This is the hinge pin through which a ship's cable pulls an underwater vehicle.

Dimensions are from the middle plane of the joint. A stainless fork has cheeks from 13.2 to 30 mm on each side, with 25 mm reamed holes in line. Between them stands a 20 mm plate, lined with plastic bushes of 25.16 mm bore. The fork swings through 90° about the pin.

The pull reaches 5 kN, in any direction across the pin. The cable can also lean up to 25° aside, toward either cheek, from a swivel 95 mm out from the pin's axis. The bushes have flanges 3 mm thick and 56 mm across, between plate and cheeks, to take that thrust and tilt. The cheeks have only 0.4 mm of total side play on the bushes, so fastening the pin must not squeeze them together. It works in sea water, and must come out on deck with ordinary spanners and never shake loose. Quantity: six a year.

Fastening without squeezing the fork settles the shape. The shank is 60.5 mm long under the head, 0.5 mm more than the fork's width. The washer and locking nut tighten against its shoulder, and the cheeks stay free.

I turn it from 316 bar for sea water. The shank is 24.94 mm across, a sliding fit in the reamed holes. In a straight pull each cheek takes 2.5 kN, which bends the pin by about 2500 × 16.6 = 41 500 N mm, or 27 MPa. With the cable 25° aside, 5000 × sin 25° × 95 = 201 000 N mm tilts the fork. The flanges are there to take this. If the pin had to take it all, through cheeks centred 43.2 mm apart, one cheek would press on it with 2270 + 4650 = 6920 N. That bends it by about 6920 × 16.6 = 115 000 N mm, or 75 MPa. Annealed 316 yields near 205 MPa.

The end is threaded M16 for a standard locking nut, behind a 13 mm relief where the threading tool runs out. The thread carries no cable pull. The head is 36 mm across and 9 mm thick, with two flats milled 30 mm apart, so one spanner holds it while another turns the nut.

CAD program (CadQuery, mm):

```python
"""Tow pin. z = 0 is the underside of the head, 30 mm from the joint's middle plane; the shank runs toward -Z."""

import cadquery as cq

TOW_PIN_D = 25
PIVOT_HALF = 30

half = PIVOT_HALF

r, grip = TOW_PIN_D / 2 - 0.03, 2 * half + 0.5

# M16 for a locked nut
pin = (
    cq.Workplane("XZ")
    .polyline([
        (0, -grip - 27),
        (8 - 1.5, -grip - 27),
        (8, -grip - 27 + 1.5),
        (8, -grip - 3.5),
        (6.5, -grip - 3.5),
        (6.5, -grip),
        (r - 1, -grip),
        (r, -grip + 1),
        (r, 0),
        (18, 0),
        (18, 9 - 1),
        (18 - 1, 9),
        (0, 9),
    ])
    .close()
    .revolve(360, (0, 0, 0), (0, 1, 0))
)
flats = (
    cq.Workplane("XY")
    .pushPoints([(20, 0), (-20, 0)])
    .box(10, 40, 9, centered=(True, True, False))
)

result = pin.cut(flats)
```
